- Carries the upper clamp of a hanging bundle of seven cables, inside a welded box beam of 10 mm plate.
- Datum: the bundle's upright centreline, midway between the beam's two side plates. Their inner faces are 340 mm apart.
- The clamp is a bought block, 121 mm wide, 30 mm high and 93 mm deep. Its back lies 46.5 mm behind the centreline, and two M6 screws, 94 mm apart, come through it and reach 12 mm past its back.
- Load: the cables' weight and twist, and at worst a 300 N pull by hand in any direction.
- The nearest cross wall is 255 mm from the centreline.
- Dry and closed in. Yearly need: 60.

The clamp needs a flat face and two threads, held between two walls. A straight strip does that: 340 x 60 x 10 mm, laser-cut from S235 and welded to both side plates. A bent bracket on one wall would be a cantilever and would need a fold as well.

Ten millimetres is set by the threads. It gives the M6 screws more than one and a half diameters, so they need no nuts, which someone would have to hold behind the plate. Strength is no issue. A 300 N pull at mid-span, taken as simply supported, gives 300 x 340 / 4 = 25.5 N m, or 26 MPa on the 60 x 10 section.

The strip is twice as high as the clamp, so 15 mm of plate shows above and below it. The two holes lie on the strip's middle line, 47 mm either side of centre.

The model, in CadQuery:

```python
"""Cable bridge.

x runs from side plate to side plate, and y is up. The strip's back lies on z = 0 and the clamp sits on z = 10, so the bundle's centreline is at x = 0, z = 56.5.
"""

import cadquery as cq

WALL = 10  # plate of the beam and of this strip

CLAMP_BOLTS = [(-94 / 2, 0), (94 / 2, 0)]
BRIDGE_H = 60
BEAM_MID_W = 360

width = BEAM_MID_W - 2 * WALL

plate = (
    cq.Workplane("XY")
    .box(width, BRIDGE_H, WALL, centered=(True, True, False))
    .faces(">Z")
    .workplane()
    .pushPoints(CLAMP_BOLTS)
    .hole(6)
)

result = plate
```
